Bought air grippers hold catheter mandrels from 0.4 mm upward. Each has two bare steel jaws; design the finger that goes on each jaw and carries a rubber pad.

With the gripper shut, the jaw hangs straight down from its pivot. It is 8 mm wide, 3 mm thick and 20 mm long, and its inner face is 5 mm from the gripper's centreline. A 2.9 mm hole goes through it, 15.5 mm below the pivot, for an M2.5 x 6 screw put in from outside. The gripper's body, 22 mm in diameter, ends 5 mm below the pivot, and the jaw swings out by 15 degrees.

The pad is 12 mm wide, 10 high and 1.5 thick, and is glued on. Opposite pads must press on each other before the jaws reach their end of stroke. A spring closes each jaw with 0.32 N m. 240 a year.

The space between jaw and centreline sets the thickness. Of the 5 mm there, the pad takes 1.5 mm, which would leave 3.5. I make the finger 3.7 mm thick, so the pads meet about 0.2 mm a side before the end of stroke. The spring squeezes them by only part of that, so the jaws never reach their end and even the thinnest mandrel is held. At the pad's middle, 17 mm below the pivot, the spring presses with 0.32 / 0.017 = 19 N.

One screw alone would let the finger turn. Two lips, 1.5 mm high, straddle the jaw with 0.1 mm of play and stop that.

The finger is 12 mm wide, like the pad, and 13 mm high. Centred on the screw, it starts 9 mm below the pivot, clear of the gripper's body when it swings, and ends 2 mm past the jaw's tip.

It is milled from 6061-T6 bar. The M2.5 thread goes right through; the screw enters by 3 mm and stops short of the pad.

CAD program (CadQuery, mm):

```python
"""Finger. Its two lips straddle the jaw; the pad lies on z = 0."""

import cadquery as cq

JAW_W = 8
FINGER_W = 12
FINGER_H = 13
FINGER_T = 3.7
FINGER_LIP = 1.5

FINGER_WAY = JAW_W + 0.1

finger = (
    cq.Workplane("XY")
    .rect(FINGER_W, FINGER_H)
    .extrude(FINGER_T + FINGER_LIP)
    .cut(
        cq.Workplane("XY", origin=(0, 0, FINGER_T))
        .rect(FINGER_WAY, FINGER_H)
        .extrude(FINGER_LIP)
    )
    .faces("<Z")
    .workplane(origin=(0, 0, 0))
    .hole(2.5)
)

result = finger
```
